This part ends the swing of a robot's turret when the controller fails to. It stands on the turret, 127 mm from the vertical axis, and meets a fixed wedge. Heights are from the ceiling face, z up.
- Turret: an iron boss that can be bored from its top at z −150 down to z −230. Down to z −189 it is 42 wide and 60 long in line with the push; below that it is Ø42.
- Wedge: hangs from a deck at z −64 and reaches down to z −90.
- A bought urethane sleeve, bore 25, outside 40, length 25, must meet the wedge first.
- A reducer flange of 111 mm radius about the vertical axis has its top at z −100, and the sleeve must clear it.
- Drive torque of 1.1 kN m against the stop must do no harm.
- A blow of 380 J may spend the part, but not the castings. It must then be replaceable.
- 500 a year.

Two loads pull apart here: the drive's push must leave the pin straight, while a full-speed blow must be soaked up. A soft steel pin that bends does both. I turn it from S355 and leave it unhardened, so that it yields and doesn't snap.

The push is 1,100 / 0.127 = 8.7 kN. It acts about 68 mm above the boss, halfway up the contact with the wedge. At Ø28 the stress is 8,700 × 68 / 2,155 = 275 MPa, below the yield of about 345 MPa. The boss keeps at least 7 mm of iron round it, and 16 mm in line with the push above z −189.

The pin sits 70 mm deep, 2.5 diameters, with 0.03 mm of press. Its end is tapered over 2 mm to start it straight. Under it a Ø8 vent in the boss, from z −220 to z −230, lets the air out. The top 25 mm is necked to Ø25 for the sleeve. The shoulder holds the sleeve at z −98, 2 mm clear of the reducer, and the pin's top at z −73 is 9 mm below the deck. An M12 thread in the top, 24 mm deep, takes a puller.

The press sets the size of that thread. It grips at about 53 MPa over 5,980 mm², which at a friction of 0.12 holds 38 kN. An M8 screw of class 8.8 bears only 21 kN and couldn't draw the pin; the M12 takes a screw of class 10.9, which bears 70 kN. The thread leaves 6.5 mm of steel round it in the neck, which the drive's push stresses to about 90 MPa. The pin is drawn with the turret off its base. If a blow has left it leaning too far for the puller, it is sawn off above the boss, and the stub is tapped M12 in line with the bore.

The model, in build123d:

```python
"""Stop pin of J1, the turret's vertical axis. z is from the ceiling face; x = y = 0 is the pin's own axis, 127 mm from the turret's."""

import math
from types import SimpleNamespace as Sizes
from build123d import *

LEAD = 0.5
PIN_PRESS = 0.03
J1_STOP = Sizes(r=127, d=28, floor=-220, mouth=-150, top=-73, buffer=(25, 40, 25), puller=12, vent=8, boss=(42, 60), under=10, anvil=113, anvil_z=-90)
ADD = Mode.ADD
CUT = Mode.SUBTRACT


def outline(points):
    """A polygon; a third number rounds that corner."""
    corners = []
    if sum(a[0] * b[1] - a[1] * b[0] for a, b in zip(points, [*points[1:], points[0]])) < 0:
        points = points[::-1]
    for before, here, after in zip([points[-1], *points], points, [*points[1:], points[0]]):
        p, r = Vector(*here[:2]), here[2] if len(here) > 2 else 0
        a, b = (Vector(*before[:2]) - p).normalized(), (Vector(*after[:2]) - p).normalized()
        half = math.radians(a.get_angle(b)) / 2
        corners.append((p + a * (r / math.tan(half)), p + (a + b).normalized() * (r / math.sin(half) - r), p + b * (r / math.tan(half))) if r > 0 else (p, None, p))
    edges = []
    for (start, middle, end), following in zip(corners, corners[1:] + corners[:1]):
        edges += [Edge.make_three_point_arc(start, middle, end)] if middle else []
        edges += [Edge.make_line(end, following[0])] if (end - following[0]).length > 1e-6 else []
    return Face(Wire(edges))


def turn(profile, at=Plane.XY, mode=ADD):
    """A profile of (radius, z) revolved about the plane's z."""
    revolve(outline(profile).moved(at.location * Plane.XZ.location), Axis(at.origin, at.z_dir), mode=mode)


def holes(points, d, z0, z1, at=Plane.XY, mode=CUT):
    add([Solid.make_cylinder(d / 2, abs(z1 - z0), Plane((x, y, min(z0, z1)))).moved(at.location) for x, y in points], mode=mode)


def stop_pin_profile(grind=0):
    """Its neck carries the buffer."""
    s, r, neck = J1_STOP, (J1_STOP.d + PIN_PRESS) / 2, J1_STOP.buffer[0] / 2
    return [(0, s.floor), (r - LEAD, s.floor), (r + grind, s.floor + 2), (r + grind, s.top - s.buffer[2]), (neck, s.top - s.buffer[2]), (neck, s.top - 2), (neck - 1, s.top), (0, s.top)]


with BuildPart() as pin:
    turn(stop_pin_profile())
    holes([(0, 0)], J1_STOP.puller, J1_STOP.top, J1_STOP.top - 2 * J1_STOP.puller)

result = pin.part
```
